- A tension spring carries part of the weight of a band saw's bow. This part holds the spring's fixed end out from the side of the cast swivel arm.
- Datum: the arm's machined boss face, with an M20 thread 29 mm deep, square to it.
- The spring pulls on an M12 eye bolt whose axis crosses the thread's axis at right angles, 67 mm out. The eye bolt slopes 16 degrees from the horizontal.
- Two M12 nuts, 20.8 across corners, set the eye bolt lengthwise. They need a flat seat on each side.
- Load: the bow weighs 230 N m about its hinge, and the spring acts 76.3 mm from it. Set for the lightest feed, 200 N at 0.438 m, the spring pulls with (230 - 87.6) / 0.0763 = 1.87 kN.
- The pull eases each time the bow is lifted, to 0.84 kN at the least: the spring, 23 N/mm, is then 44.6 mm shorter.
- Workshop air, coolant mist. 1,200 a year.

This is a short cantilever, so bending decides it. At the boss face the thread's root, 16.9 mm across, sees 1870 x 67 / 476 = 263 MPa. Mild steel S235 would yield there; drawn C45 does not. The root must also outlast the lifts: its stress falls to 840 x 67 / 476 = 118 MPa and comes back, which is 73 MPa either side of 191. Smooth C45 with a strength of 650 MPa bears about 325 MPa either way, and a cut thread divides that by 2.8, to 116. 73 / 116 + 191 / 650 = 0.92, so the root lasts, with little to spare.

- **Stud:** a 20 mm bright bar, 106 mm long, is threaded over 41 mm. Of these, 25 go into the arm and the rest takes a thin lock nut. A shoulder would stop the stud at a chance angle. With the nut it can be turned until it suits the eye bolt's slope, and then locked.
- **Flats:** the M12 nuts cannot seat on a round bar. Two flats, 14 mm apart and 28 mm long, give them a seat and take a spanner.
- **Hole:** 12.5 mm, square through the flats, lets the eye bolt slide as its nuts are turned.

Turning makes bar and thread; flats and hole follow by milling and drilling. The stud is blackened.

The model, in CadQuery:

```python
"""Spring anchor. An M20 stud, locked with its flats square to the spring's eye bolt, which runs along y.

The stud lies along z. The eye bolt's axis is at z = 0, and the arm's boss face at z = -67.
ANCHOR_Y and SPRING_Y are the places of boss face and eye bolt across the saw, which is along the stud.
"""

import cadquery as cq

ANCHOR_Y = 205
ANCHOR_FLATS = 14
ANCHOR_HOLE = 12.5
SPRING_Y = 272


def anchor_profile():
    start, end = ANCHOR_Y - SPRING_Y - 25, 14
    return [(0, start), (8, start), (10, start + 2), (10, end - 1), (9, end), (0, end)]


flats = (
    cq.Workplane("XY", origin=(0, 0, -14))
    .pushPoints([(0, ANCHOR_FLATS), (0, -ANCHOR_FLATS)])
    .rect(30, ANCHOR_FLATS)
    .extrude(28)
)
hole = cq.Workplane("XZ").circle(ANCHOR_HOLE / 2).extrude(10, both=True)

result = (
    cq.Workplane("XZ")
    .polyline(anchor_profile())
    .close()
    .revolve(360, (0, 0), (0, 1))
    .cut(flats)
    .cut(hole)
)
```
